A breaker's main shaft ends inside its side plate, but it has to turn a lever outside. Please design the piece that carries the motion out.

Measure outward from the shaft's end face. The shaft's last stretch is 24.96 mm in diameter; a circlip ends 17.8 mm inside the end face. A parallel key 8 mm wide and 14 mm long is centred 9 mm inside it, with its top 15.5 mm from the axis. The end has an M10 thread for a bolt with a 16 mm hexagon and a washer 30 mm across.

The side plate lies between 7 and 11 mm, with a 44 mm hole round the axis. The lever, 3 mm of structural steel, must stand between 57 and 60 mm and will be welded on. It swings 37 degrees and moves a bar that resists with 20 N at 55 mm radius. Indoors; 2,000 a year.

The lever is welded on, so the sleeve is S235. It is bored from tube and its keyway broached, which wastes less steel than solid bar.

The sleeve is 78.5 mm long and 35 mm outside, and passes the side plate with 4.5 mm all round. The first 17.5 mm are bored 25 mm to fit the shaft. From there the bore opens to 32 mm, so washer, bolt and a socket go in from outside. The washer bears on the step, level with the shaft's end, and holds the sleeve against the circlip with 0.3 mm of play. The outer end stands 1 mm beyond the lever, as room for the weld.

The tube's wall is 1.5 mm, and about 1.3 mm remain at the keyway's corners. That is thin, but the bar's 20 N bend the tube with about 1 MPa. The keyway runs right through, so a broach can pass, and clears the key's top by 0.3 mm.

The part in OpenSCAD (millimetres):

```openscad
// Far sleeve. z = 0 is its inner end, 17.5 mm inside the shaft's end face, and z runs outward.
// MAIN_END_Y, SLEEVE_Y and SLEEVE_ENDS are measured from the breaker's middle.

$fn = 180;

FLOAT = 1;
MAIN_END_Y = 279;
SLEEVE_D = 35;
SLEEVE_BORE = 32;
SLEEVE_Y = 260.5;
SLEEVE_ENDS = [324, 340];
JOURNAL = 25;
KEY_W = 8;
KEY_H = 7;
KEY_SEAT = 8.5;
KEYWAY_TOP = KEY_SEAT + KEY_H + 0.3;
KEYWAY_ROOT = 0.5;
CHAMFER = 0.4;
eps = 0.01;

module field(x0, x1, y0, y1, corner = 0) {
    offset(r = corner)
        offset(delta = -corner)
            translate([x0, y0])
                square([x1 - x0, y1 - y0]);
}

// The slot for the main shaft's key, toward +x.
module keyway() {
    field(0, KEYWAY_TOP, -KEY_W / 2, KEY_W / 2, KEYWAY_ROOT);
}

module interlock_sleeve(start_y, end_y) {
    length = end_y - start_y;
    seat = MAIN_END_Y - start_y;
    c = CHAMFER;

    difference() {
        // (radius, height) points of the turned piece
        rotate_extrude()
            polygon([
                [JOURNAL / 2 + c, 0],
                [SLEEVE_D / 2 - c, 0],
                [SLEEVE_D / 2, c],
                [SLEEVE_D / 2, length - c],
                [SLEEVE_D / 2 - c, length],
                [SLEEVE_BORE / 2 + c, length],
                [SLEEVE_BORE / 2, length - c],
                [SLEEVE_BORE / 2, seat],
                [JOURNAL / 2, seat],
                [JOURNAL / 2, c]
            ]);

        translate([0, 0, -eps])
            linear_extrude(length + 2 * eps)
                keyway();
    }
}

module far_sleeve() {
    interlock_sleeve(SLEEVE_Y + FLOAT, SLEEVE_ENDS[1]);
}

far_sleeve();
```
